This part carries one arm of a two-armed robot on the side of its column; the other side needs the mirror image. Measure from the shoulder axis, which runs sideways. The column's centre is 110 mm behind it. Its side face is 100 mm wide, with M8 slot nuts 25 mm either side of the centreline and two 6 mm dowel holes on that line, 42 mm above and below the axis.

A 90 mm joint slides in from outside, along the axis. Its Ø110 mounting ring bears on a plane 53 mm out from the column's face, with M4 screws on a 103 mm circle at 45, 90 and 135° either side of forward, and 3 mm dowels at 82°. One side also holds an M23 socket at the back: 20 mm body, four M2.5 screws on a 19.8 mm square.

The load is 65 N m of sideways bending and 120 N m about the axis in a hard stop. We need 120 a year, for indoor use.

The joint's ring and the column's face lie square to the same axis, so I want both seats cut from one solid piece. I mill it from 6061-T6.

A 12 mm foot lies on the column with four M8 holes. A 12 mm web runs outward behind the joint to a 14 mm claw, bored 90.1 so that the joint slides through. The claw is open at the front over 62 mm, and its thickness takes the six M4 threads.

The 120 N m twists the web. At the 20 mm socket hole, 94 mm of height remains, so the stress is about 3 × 120,000 / (94 × 12²) = 27 MPa, which is low for this alloy. The column dowels, 84 mm apart, share the same torque at 1,430 N each.

Everything is symmetrical about the horizontal plane through the axis. Turned over, the same piece fits the other side, so one program makes all 120. The socket hole is in every piece and used on one side only.

The model, in CadQuery:

```python
"""Shoulder bracket. Its foot lies on the column's side, and its claw holds the first actuator. The origin is midway between the shoulders."""

import math
import cadquery as cq

FIT = 0.04  # play of a pilot
GRIP = 0.02  # interference of a press fit
PITCH = {2: 0.4, 2.5: 0.45, 3: 0.5, 4: 0.7, 8: 1.25, 10: 1.5}
CLEAR = {2: 2.4, 2.5: 2.9, 3: 3.4, 4: 4.5, 8: 9, 10: 11}
A90_D = 90
COLUMN_W = 100
COLUMN_Y = 110
SLOT_PITCH = 50
BRACKET_R = 57
COLUMN_FACE = COLUMN_Y - COLUMN_W / 2
BRACKET_WALL, BRACKET_FOOT, CLAW_X, CLAW_GAP = 12, 90, (89, 103), 31
BRACKET_BOLTS = [(COLUMN_Y + y, z) for y in (-SLOT_PITCH / 2, SLOT_PITCH / 2) for z in (-32, 32)]
BRACKET_DOWELS = [(COLUMN_Y, z) for z in (-42, 42)]  # they set each shoulder's height and pitch on the column
MOUNT_PCD = 103
MOUNT_ANGLES = (45, 90, 135, 225, 270, 315)
MOUNT_DOWELS = (-82, 82)
INLET_X = 76.5
INLET_D = 20
INLET_PITCH = 19.8
INLET_SCREWS = [(INLET_X + x * INLET_PITCH / 2, z * INLET_PITCH / 2) for x in (-1, 1) for z in (-1, 1)]


def polar(r, angle):
    return r * math.cos(math.radians(angle)), r * math.sin(math.radians(angle))


def circle_of(pcd, angles):
    return [polar(pcd / 2, angle) for angle in angles]


def tapped(d, depth):
    """A blind thread, over its tap drill's hole and point."""
    core, floor = (d - PITCH[d]) / 2, depth + 3 * PITCH[d]
    profile = [(0, 1), (d / 2, 1), (d / 2, -depth), (core, -depth), (core, -floor), (0, -floor - 0.6 * core)]
    return cq.Workplane("XY").polyline(profile).close().revolve(360, (0, 0), (0, 1))


foot, back = COLUMN_W / 2, COLUMN_FACE + BRACKET_WALL
claw_t = CLAW_X[1] - CLAW_X[0]
claw_side = cq.Workplane("YZ", origin=(CLAW_X[0], 0, 0))
foot_side = cq.Workplane("YZ", origin=(foot, 0, 0))
wall_back = cq.Workplane("XZ", origin=(0, back, 0))

claw = (
    claw_side.moveTo(0, -BRACKET_R)
    .lineTo(back, -BRACKET_R)
    .lineTo(back, BRACKET_R)
    .lineTo(0, BRACKET_R)
    .threePointArc((-BRACKET_R, 0), (0, -BRACKET_R))
    .close()
    .extrude(claw_t)
    .cut(claw_side.circle((A90_D + 0.1) / 2).extrude(claw_t))
    .cut(claw_side.moveTo(-BRACKET_R, 0).rect(2 * BRACKET_R, 2 * CLAW_GAP).extrude(claw_t))
)
wall = (
    wall_back.moveTo((foot + CLAW_X[1]) / 2, 0)
    .rect(CLAW_X[1] - foot, 2 * BRACKET_R)
    .extrude(BRACKET_WALL)
)
foot_plate = (
    foot_side.moveTo(COLUMN_FACE + BRACKET_FOOT / 2, 0)
    .rect(BRACKET_FOOT, 2 * BRACKET_R)
    .extrude(BRACKET_WALL)
    .edges("|X and >Y")
    .fillet(8)
)

bracket = (
    claw.union(wall)
    .union(foot_plate)
    .cut(foot_side.pushPoints(BRACKET_BOLTS).circle(CLEAR[8] / 2).extrude(BRACKET_WALL))
    .cut(foot_side.pushPoints(BRACKET_DOWELS).circle((6 - GRIP / 2) / 2).extrude(BRACKET_WALL))
    .cut(
        claw_side.pushPoints([(-y, z) for y, z in circle_of(MOUNT_PCD, MOUNT_DOWELS)])
        .circle((3 + FIT / 2) / 2)
        .extrude(claw_t)
    )
    .cut(claw_side.pushPoints(circle_of(MOUNT_PCD, MOUNT_ANGLES)).circle(4 / 2).extrude(claw_t))
    .cut(wall_back.moveTo(INLET_X, 0).circle(INLET_D / 2).extrude(BRACKET_WALL))  # only the right bracket's is used
)
for x, z in INLET_SCREWS:
    bracket = bracket.cut(tapped(2.5, 6.3).translate((x, back, z)))

result = bracket
```
